Four of these carry and drive the wheels of a flying inspection robot, 240 a year; z runs outward from the end of the axle tube. Inside the tube a gearmotor shaft of 8 mm with a 3 mm key ends at z = -71.5, a 15 × 24 × 5 mm bearing starts at z = -57 and a 12 × 28 × 8 mm bearing at z = -7, and between motor and inner bearing the axle passes a 15 mm bore, from z = -78.5 to -57.8, that must stop a hydrogen flame over at least 12.5 mm. Outside, the wheel's hub has an 8 mm hexagon bore from z = 43 to 59 and is held by an M6 nut; a hard landing puts 552 N on the wheel at z = 53, the motor gives up to 9 N m, and the wheel runs in water and grit.

The landing load settles the material. Where the 10 mm neck begins, at z = 6, it bends the axle with 552 × 47 = 26 N m, or 264 MPa. Aluminium 6061 would be close to its yield there. Hardened stainless 420 has ample strength, stands water, and can be ground.

The axle is turned from bar, milled, hardened and tempered; then journals and flame path are ground. Two bearings, 51.5 mm between centres, take the load, so the gearmotor's shaft only sees torque. It enters a socket of 8.03 mm with a slot for its key.

That slot ends at z = -75.5 and leaves over 17 mm of unbroken flame path, 14.8 mm across in the 15 mm bore. Behind the socket the axle is drilled hollow, but the hole stops short of the outer bearing, where bending is greatest. A hexagon drives the wheel, with an M6 thread beyond it.

CAD program (CadQuery, mm):

```python
"""Stub axle."""

import math
import cadquery as cq

LEAD = 0.5  # lead-in of bores and spigots
DRILL_POINT = 140
WHEEL_X = 367
ROTOR_BEARING = (12, 28, 8, 17.1)  # 6001: bore, outside, width, inner ring
AXLE_END = 314
CARRIER_L = 90
INNER_BEARING = (15, 24, 5, 17.9)  # 6802; the outer one is a 6001, like the rotors'
OUTER_BEARING_Z = -7
INNER_BEARING_Z = -57
STUB_FLAME_D = 14.8
STUB_START = -89
MOTOR_FLANGE_RIM = 1.5
OUTPUT_D, OUTPUT_L, OUTPUT_KEY = 8, 20, (3, 12, 9.5, 1.8)  # key: width, length, middle, seat depth
WHEEL_HEX, WHEEL_HUB, STUB_END = 8, (-10, 6), 69


def turned(profile):
    """Revolves a list of (radius, z) about z."""
    return cq.Workplane("XZ").polyline(profile).close().revolve(360, (0, 0, 0), (0, 1, 0))


JOURNAL_R = ROTOR_BEARING[0] / 2
GEARBOX_Z = -CARRIER_L - MOTOR_FLANGE_RIM
OUTER_BEARING_TOP = OUTER_BEARING_Z + ROTOR_BEARING[2]
INNER_BEARING_TOP = INNER_BEARING_Z + INNER_BEARING[2]
WHEEL_Z = WHEEL_X - AXLE_END
HEX_Z = (WHEEL_Z + WHEEL_HUB[0], WHEEL_Z + WHEEL_HUB[1] - LEAD)
STUB_R, STUB_SHOULDER_R, STUB_COLLAR_R, INNER_JOURNAL_R, STUB_STEP_Z = 5, 7, 8.6, INNER_BEARING[0] / 2, OUTER_BEARING_TOP + 1
STUB_OUTER = [(2.3, STUB_END), (3, STUB_END - 0.7), (3, HEX_Z[1]), (STUB_R - LEAD, HEX_Z[1]), (STUB_R, HEX_Z[1] - 1.5), (STUB_R, STUB_STEP_Z + 4), (JOURNAL_R, STUB_STEP_Z), (JOURNAL_R, OUTER_BEARING_Z),
              (STUB_SHOULDER_R, OUTER_BEARING_Z), (STUB_SHOULDER_R, INNER_BEARING_TOP + 4), (STUB_COLLAR_R, INNER_BEARING_TOP + 2)]
STUB_INNER = [(STUB_FLAME_D / 2 - LEAD, STUB_START), (STUB_FLAME_D / 2, STUB_START + LEAD), (STUB_FLAME_D / 2, INNER_BEARING_Z - LEAD), (INNER_JOURNAL_R, INNER_BEARING_Z), (INNER_JOURNAL_R, INNER_BEARING_TOP),
              (STUB_COLLAR_R, INNER_BEARING_TOP)]
STUB_GROOVE = [(2.3, HEX_Z[1]), (4, HEX_Z[1]), (4, HEX_Z[1] + 2), (2.3, HEX_Z[1] + 2)]
STUB_SOCKET, STUB_BORE, STUB_HOLLOW = OUTPUT_L, OUTPUT_D + 0.03, (OUTPUT_D - 0.2, 72)
STUB_SLOT_END = GEARBOX_Z + OUTPUT_KEY[2] + OUTPUT_KEY[1] / 2 + LEAD

# drives the wheel
hex_cutter = (
    cq.Workplane("XY", origin=(0, 0, HEX_Z[0]))
    .circle(STUB_R + 1)
    .polygon(6, (WHEEL_HEX - 0.05) / math.cos(math.pi / 6))
    .extrude(HEX_Z[1] - HEX_Z[0])
)

# the hollow ends in the drill's point
hollow_r, hollow_end = STUB_HOLLOW[0] / 2, STUB_START + STUB_HOLLOW[1]
bore = turned([
    (0, STUB_START),
    (STUB_BORE / 2, STUB_START),
    (STUB_BORE / 2, STUB_START + STUB_SOCKET),
    (hollow_r, STUB_START + STUB_SOCKET),
    (hollow_r, hollow_end),
    (0, hollow_end + hollow_r / math.tan(math.radians(DRILL_POINT / 2))),
])

# slot for the gearmotor's key, inside the flame path
key_slot = (
    cq.Workplane("XZ", origin=(0, 0, STUB_START))
    .slot2D(2 * (STUB_SLOT_END - STUB_START), OUTPUT_KEY[0], 90)
    .extrude(-STUB_COLLAR_R)
)

result = (
    turned([(0, STUB_END), *STUB_OUTER, *STUB_INNER[::-1], (0, STUB_START)])
    .cut(turned(STUB_GROOVE))
    .cut(hex_cutter)
    .cut(bore)
    .cut(key_slot)
)
```
